This shaft carries and turns one half of a pool robot's brush, at 125 rpm in sandy, chlorinated water. Measured from its inner end, a fixed support with a 6.15 mm bore holds the first 4.3 mm, a roller with D-shaped 8.1 mm bores lies from 4.6 to 144.6 mm, a plain bush of 8.3 mm bore from 165.9 to 174.6 mm, and a 17-tooth, module 2 pinion with a D bore from 174.9 to 188.9 mm; a wheel's web turns past 194.6 mm. A jammed brush puts 1.3 N m through it from the pinion. The shaft must stay in place endwise and let the pinion come off outward. Yearly need: 40,000.

Wet sand and chlorine call for 316, and a round part with steps and grooves is a turning job. I take 8 mm bar, 192.1 mm long, and turn a 5.9 mm spigot 4.6 mm long for the support.

One flat runs from the spigot's shoulder to 144.0 mm and drives the roller; its end stops in the mouth of the roller's bore. A second, from 175.5 mm outward, takes the torque from the pinion. Between them the shaft stays round, as the bush needs.

Two grooves of 6 mm diameter take standard clips: one inboard of the bush, which keeps the shaft from moving out, and one outside the pinion. The inner groove is the weakest place that carries torque. 1.3 N m gives 31 MPa of shear there, and the tooth force, 11.7 mm outside the bush's middle, about 43 MPa of bending. Soft 316 yields near 200 MPa.

CAD program (CadQuery, mm):

```python
"""Brush shaft."""

import cadquery as cq

BRUSH_X = 6.5
BRUSH_LENGTH = 137
SHAFT_D = 8
SHAFT_FLAT = 3
SHAFT_END = 192.5
SPIGOT_D = 6
CLIP_GROOVE = 6
PINION_X = 175.3
PINION_WIDTH = 14
FUNNEL_SEAT = 0.6
BRUSH_SHAFT_X, BRUSH_SHOULDER_X, BRUSH_CLIP_X = 0.4, 5, 164.3
DRUM_FLANGE = 1.5


def block(x0, x1, y0, y1, z0, z1):
    return cq.Workplane("XY", origin=(x0, y0, z0)).box(x1 - x0, y1 - y0, z1 - z0, centered=False)


def box_plan(x0, x1, y0, y1):
    return [(x0, y0), (x1, y0), (x1, y1), (x0, y1)]


def turned(profile):
    """A profile of (r, z) revolved about z."""
    return cq.Workplane("XZ").polyline(profile).close().revolve(360, (0, 0, 0), (0, 1, 0))


def shaft_features(start, clip, inner_flat_end):
    """Length, grooves and flats of a shaft that begins at x = start; z runs outward from there."""
    outer_clip = PINION_X + PINION_WIDTH + 0.1
    return SHAFT_END - start, [clip - start, outer_clip - start], [(0, inner_flat_end - start), (PINION_X + FUNNEL_SEAT - start, SHAFT_END - start)]


BRUSH_SHAFT = shaft_features(BRUSH_SHAFT_X, BRUSH_CLIP_X, BRUSH_X + BRUSH_LENGTH + DRUM_FLANGE - FUNNEL_SEAT)
GROOVE_WIDTH, SHAFT_CHAMFER = 0.8, 0.5


def shaft(length, grooves, flats, spigot=0):
    r, c, tip = SHAFT_D / 2, SHAFT_CHAMFER, SPIGOT_D / 2 - 0.05
    start = [(tip - c, 0), (tip, c), (tip, spigot), (r - c, spigot), (r, spigot + c)] if spigot else [(r - c, 0), (r, c)]
    part = turned([(0, 0), *start, (r, length - c), (r - c, length), (0, length)])
    for z in grooves:
        part = part.cut(turned(box_plan(CLIP_GROOVE / 2, r + 1, z - 0.05, z - 0.05 + GROOVE_WIDTH)))
    for a, b in flats:
        part = part.cut(block(SHAFT_FLAT + 0.02, 9, -9, 9, a, b))
    return part


result = shaft(*BRUSH_SHAFT, BRUSH_SHOULDER_X - BRUSH_SHAFT_X)
```
